- Holds the inner end of a drone's rotor arm between two hub plates. Two of these, 29 mm apart along the arm, carry all its bending.
- Datum: the arm's axis at the middle of the ring.
- Arm: a laminate tube, 35 mm outside, 2 mm wall, running through.
- Hub plates: 3 mm thick, inner faces 22 mm above and below the axis.
- Each plate has two holes for M4 screws, 22.5 mm either side of the axis. The screws reach 9 to 12 mm past the plate.
- Each plate also has a hole for a 4 x 10 mm dowel on the centre line, which must locate plate, ring and tube together.
- Load: 140 N of thrust 681 mm out from the outer ring gives up to 3.4 kN on a ring, up or down.
- Fertiliser mist; daily washing.
- 3,600 a year.

The ring has to pass 3.4 kN from a thin laminate tube into two plates without play. I mill it from 6061-T6 as a block 54 x 44 mm and 10 mm thick, so it fills the gap between the plates and both share the load.

The bore is 35.1 mm, which leaves a thin, even gap for adhesive; chamfers of 0.5 mm lead the tube in. Beside the bore, 9.4 mm of metal remains on each side: 3,400 N over 2 x 9.4 x 10 mm² is 18 MPa.

The M4 threads are 13.5 mm deep, so the longest screw doesn't bottom. They enter from both edges and leave solid metal between them. The dowel hole is 3.98 mm for a light press. It runs right through on the centre line, so one 10 mm dowel at each edge crosses the plate, 4.45 mm of ring and the tube's wall.

The model, in FreeCAD:

```python
"""Root ring."""

import FreeCAD as App
import Part
from FreeCAD import Vector

TUBE_D = 35
PITCH = {3: 0.5, 4: 0.7, 5: 0.8, 6: 1, 8: 1.25}
HUB_GAP = 44
ROOT_RING_W = 54
ROOT_RING_T = 10
ROOT_RING_CORNER = 1.5
ROOT_BOLT_Y = 22.5
ROOT_THREAD = 13.5
DOWEL_D = 4
DOWEL_PRESS = 0.02
TUBE_SEAT_D = 35.1


def blind_thread(d, depth, point, way):
    """A thread and the deeper hole that its tap needs, from the point along way."""
    thread = Part.makeCylinder(d / 2, depth, point, way)
    return thread.fuse(Part.makeCylinder(tap_drill(d) / 2, depth + 3 * PITCH[d], point, way))


def tap_drill(d):
    return {8: 6.8}.get(d, round(d - PITCH[d], 2))


ring = Part.makeBox(ROOT_RING_T, ROOT_RING_W, HUB_GAP, Vector(-ROOT_RING_T / 2, -ROOT_RING_W / 2, -HUB_GAP / 2))
corners = [e for e in ring.Edges if e.BoundBox.XLength > ROOT_RING_T / 2]
ring = ring.makeFillet(ROOT_RING_CORNER, corners)
ring = ring.cut(Part.makeCylinder(TUBE_SEAT_D / 2, 2 * ROOT_RING_T, Vector(-ROOT_RING_T, 0, 0), Vector(1, 0, 0)))
rims = [e for e in ring.Edges if isinstance(e.Curve, Part.Circle) and e.Curve.Radius > TUBE_D / 2]
ring = ring.makeChamfer(0.5, rims)
for s in (1, -1):
    for y in (ROOT_BOLT_Y, -ROOT_BOLT_Y):
        ring = ring.cut(blind_thread(4, ROOT_THREAD, Vector(0, y, s * HUB_GAP / 2), Vector(0, 0, -s)))
ring = ring.cut(Part.makeCylinder((DOWEL_D - DOWEL_PRESS) / 2, 2 * HUB_GAP, Vector(0, 0, -HUB_GAP)))

result = ring
Part.show(result)
```
